A small servo raises a drone's leg through an open pair of gears; design the one on the servo. Its shaft reaches 3.5 mm into the gear: 3 mm of the standard 25-tooth spline, 5.9 mm across, then a plain end 0.5 mm long and 5.2 mm across, with an M3 thread in it. The driven sector is cut as a 44-tooth gear of module 0.8 with 20 degree teeth, 4 mm thick, and its axis is 26.4 mm away. The servo stalls at 1.1 N m. The leg's 112 degrees of swing are repeated on every flight, outdoors, with grease but no housing. 800 are made a year.

The centre distance fixes the teeth: 2 x 26.4 / 0.8 - 44 = 22, so the leg gets twice the servo's torque. The tooth is thinned by 0.08 mm for backlash.

At stall the teeth carry 1.1 / 0.0088 = 125 N. Over the sector's 4 mm that bends them with about 120 MPa, which C45 steel bears easily, and steel resists the grit that an open gear picks up. The pinion is 5 mm thick, so it covers the sector with 0.5 mm to spare on each side.

A 5.5 mm bore, 3.5 mm deep, guides the broach for the spline. The splines stop 0.4 mm short of its floor, which leaves room for chips. The remaining 1.5 mm web has a 3.4 mm hole, and the M3 screw clamps it to the shaft. The teeth are hobbed and the finish is blackened.

The part in CadQuery (millimetres):

```python
"""Servo pinion."""

import math
import cadquery as cq

CLEAR = {3: 3.4, 4: 4.5}
MODULE = 0.8
PINION_TEETH = 22
BACKLASH = 0.08
PINION_T = 5
SPLINE_D, SPLINE_TEETH, SPLINE_DEPTH, SPLINE_IN, SPLINE_PLAY = 5.9, 25, 0.25, 3.5, 0.08


def polar(radius, degrees):
    return radius * math.cos(math.radians(degrees)), radius * math.sin(math.radians(degrees))


def lead_in(diameter, size=0.4):
    return cq.Workplane(obj=cq.Solid.makeCone(diameter / 2 + size, diameter / 2, size))


def spur_gear(teeth):
    """Involute teeth, 20 degrees, with a tooth on x."""
    pitch = MODULE * teeth / 2
    base, root, tip = pitch * math.cos(math.radians(20)), pitch - 1.25 * MODULE, pitch + MODULE

    def half(radius):
        angle = math.acos(min(base / radius, 1))
        return math.degrees((math.pi * MODULE / 2 - BACKLASH) / (2 * pitch) + math.tan(math.radians(20)) - math.radians(20) - math.tan(angle) + angle)

    radii = [root + (tip - root) * k / 4 for k in range(5)]
    gear = cq.Workplane("XY").moveTo(*polar(root, -half(root)))
    for k in range(teeth):
        middle = 360 * k / teeth
        gear = (
            gear.spline([polar(r, middle - half(r)) for r in radii[1:]], includeCurrent=True)
            .threePointArc(polar(tip, middle), polar(tip, middle + half(tip)))
            .spline([polar(r, middle + half(r)) for r in radii[-2::-1]], includeCurrent=True)
            .threePointArc(polar(root, middle + 180 / teeth), polar(root, 360 * (k + 1) / teeth - half(root)))
        )
    return gear.close()


PINION_BORE, PINION_BROACHED = 5.5, SPLINE_IN - 0.4


def serration(play=0):
    """The usual 25-tooth servo spline, 5.9 across."""
    return [polar((SPLINE_D + play) / 2 - SPLINE_DEPTH * (k % 2), 180 * k / SPLINE_TEETH) for k in range(2 * SPLINE_TEETH)]


def make_servo_pinion():
    broach = cq.Workplane("XY").polyline(serration(SPLINE_PLAY)).close().extrude(PINION_BROACHED)
    return (
        spur_gear(PINION_TEETH)
        .extrude(PINION_T)
        .cut(broach)
        .cut(cq.Workplane("XY").circle(PINION_BORE / 2).extrude(SPLINE_IN))
        .cut(cq.Workplane("XY").circle(CLEAR[3] / 2).extrude(PINION_T))
        .cut(lead_in(PINION_BORE, 0.3))
    )


result = make_servo_pinion()
```
